About 7 kg of switchgear is wired on this carrier at a bench and then slid into a cabinet from the side, 20 times a year. From the cabinet's middle and the floor, it is held by M6 screws at ±322 mm, 339 and 599 high, and carries two top-hat rails (M4 at -265, -95 and 75 mm, 375 and 605 high), a cable duct (M4 at -240, 0 and 240 mm, 485 high), three drives (M4 at 150, 205 and 260 mm, 527 and 689 high) and a circuit board (M3 at 149, 204 and 259 mm, 340 and 410 high). The side walls are 674 mm apart; a fan behind reaches up to 275 mm and air slots begin at 710 mm, and both must stay open. Metal housings should earth through it, and from it by a lead on an M4 stud, welded to its front at -290 mm, 340 high.

Earthing decides the surface. Galvanised DX51D can stay unpainted, so rails and drives touch bare zinc, and it needs no coating step. The frame is painted, so its screws don't count as an earth connection; the lead on the stud does. The stud is welded on after cutting, needs no hole and is not in the program.

The sheet is 2 mm thick, laser cut to 668 x 410 mm. That leaves 3 mm at each side wall. It runs from 290 to 700 mm high, above the fan and below the air slots.

An M4 thread cut in 2 mm would have fewer than three turns. The 15 M4 places are therefore 5.4 mm holes for self-clinching nuts, and the six M3 places 4.2 mm holes for the board's standoffs. Everything can then be screwed on from the front, also once the plate is in the cabinet.

Four 7 mm holes along the side edges take the M6 frame screws. The load is small and spread, so the plate has no folds.

The part in CadQuery (millimetres):

```python
"""Backplate, seen from the front: x from the cabinet's middle, y the height over the floor, z = 0 at its rear face."""

import cadquery as cq

TUBE = 30
SKIN = 2
CORNER = 322  # middle of the frame's tubes
FACE = CORNER + TUBE / 2
CLINCH = {3: (4.2, 6.3, 1.5), 4: (5.4, 7.9, 2), 5: (6.4, 8.7, 2)}  # self-clinching nuts: hole, body, height
REAR_UPRIGHT_SCREWS = (339, 599)
BACKPLATE_Z = (290, 700)
DIN_X = -95
DIN_Z = (375, 605)
DIN_SCREWS = (-170, 0, 170)
DUCT_Z = 485
DUCT_SCREWS = (-240, 0, 240)
DRIVES_X = (150, 205, 260)
DRIVE_Z = 608
DRIVE_EAR = 81
BOARD_AT = (204, 375)
BOARD_HOLES = [(i * 55, j * 35) for i in (-1, 0, 1) for j in (-1, 1)]


def shifted(points, by):
    return [(x + by[0], y + by[1]) for x, y in points]


BACKPLATE_SCREWS = [(x, z) for x in (-CORNER, CORNER) for z in REAR_UPRIGHT_SCREWS]
DIN_HOLES = [(DIN_X + x, z) for x in DIN_SCREWS for z in DIN_Z]
DUCT_HOLES = [(x, DUCT_Z) for x in DUCT_SCREWS]
DRIVE_HOLES = [(x, DRIVE_Z + k * DRIVE_EAR) for x in DRIVES_X for k in (-1, 1)]


def make_backplate():
    bottom, top = BACKPLATE_Z
    return (
        cq.Workplane("XY", origin=(0, bottom, 0))
        .box(2 * (FACE - 3), top - bottom, SKIN, centered=(True, False, False))
        .edges("|Z")
        .fillet(3)
        .faces(">Z")
        .workplane(origin=(0, 0, SKIN))
        .pushPoints(BACKPLATE_SCREWS)
        .hole(7)
        .pushPoints(DIN_HOLES + DUCT_HOLES + DRIVE_HOLES)
        .hole(CLINCH[4][0])
        .pushPoints(shifted(BOARD_HOLES, BOARD_AT))
        .hole(CLINCH[3][0])
    )


result = make_backplate()
```
